Two thin leads leave a robot's hollow pole through a cable gland. The gland needs a flat seat and a proper thread, and a thin round tube has neither.

- Pole: aluminium 6061-T6, 40 mm outside, 2 mm wall, with a 16 mm round hole in its side.
- Gland: M12 × 1.5, thread 7 mm long, hexagon 15 mm across flats, with a sealing ring 14.4 mm across under it.
- Leads: two, 2.5 mm thick, 3 mm apart.
- The joint with the pole is permanent, and the user's load bends the pole at this point, so the hole should not stay an open weakness. The load is 50 kg, straight down on a grip that reaches 53 mm to either side of the pole's axis.
- A tie behind the gland takes any pull on the leads.
- Only five a year; it is painted with the pole.

Welding suits both needs: the joint is permanent and helps to bridge the hole in the tube. So the boss is turned from 6061, like the pole.

The heat has its price: beside the weld, 6061-T6 keeps only about half its yield strength, some 115 MPa. That is enough here. The user's 490 N at the end of the grip bends the pole with 490 × 0.053 = 26 N m. On the plain tube, with its section modulus of 2160 mm³ and area of 239 mm², that makes 12 MPa, and the direct load adds 2 MPa. Even three times as much at the edge of an open hole is only 42 MPa.

A spigot 15.8 mm across drops into the 16 mm hole and centres the boss. It is 4 mm long, measured from the crown of the tube. The tube curves away beside the hole, so a spigot as short as the 2 mm wall would barely enter the metal at the sides; 4 mm just reaches the inner surface there.

Outside stands a 19 mm disc, 4 mm high. Its flat underside touches the tube only above and below the hole; at the sides its rim stands 2.4 mm clear. The welder fills that gap with rod, against the spigot, before closing the fillet all round. Its flat end carries the sealing ring and the gland's hexagon, which is 17.3 mm over the corners. Disc and spigot together give 8 mm of thread for the gland's 7 mm.

In the lathe the bore is made only to core size. The M12 × 1.5 thread is tapped after welding, since the heat would distort it.

The model, in build123d:

```python
"""Outlet boss. Its shoulder lies on the pole, on z = 0."""

from build123d import *

UP = (Align.CENTER, Align.CENTER, Align.MIN)
DOWN = (Align.CENTER, Align.CENTER, Align.MAX)
EDGE = 0.3
GLAND_D = 12
BOSS_D = 19
BOSS_H = 4
BOSS_SPIGOT_D = 15.8
BOSS_SPIGOT_L = 4


def rims(part, diameter, z):
    """The round edges of that diameter at that height."""
    return part.edges().filter_by(GeomType.CIRCLE).filter_by(lambda e: abs(2 * e.radius - diameter) < 0.005 and abs(e.arc_center.Z - z) < 0.005)


with BuildPart() as boss:
    Cylinder(BOSS_D / 2, BOSS_H, align=UP)
    Cylinder(BOSS_SPIGOT_D / 2, BOSS_SPIGOT_L, align=DOWN)
    chamfer(rims(boss, BOSS_SPIGOT_D, -BOSS_SPIGOT_L) + rims(boss, BOSS_D, BOSS_H), EDGE)
    Hole(GLAND_D / 2)

result = boss.part
```
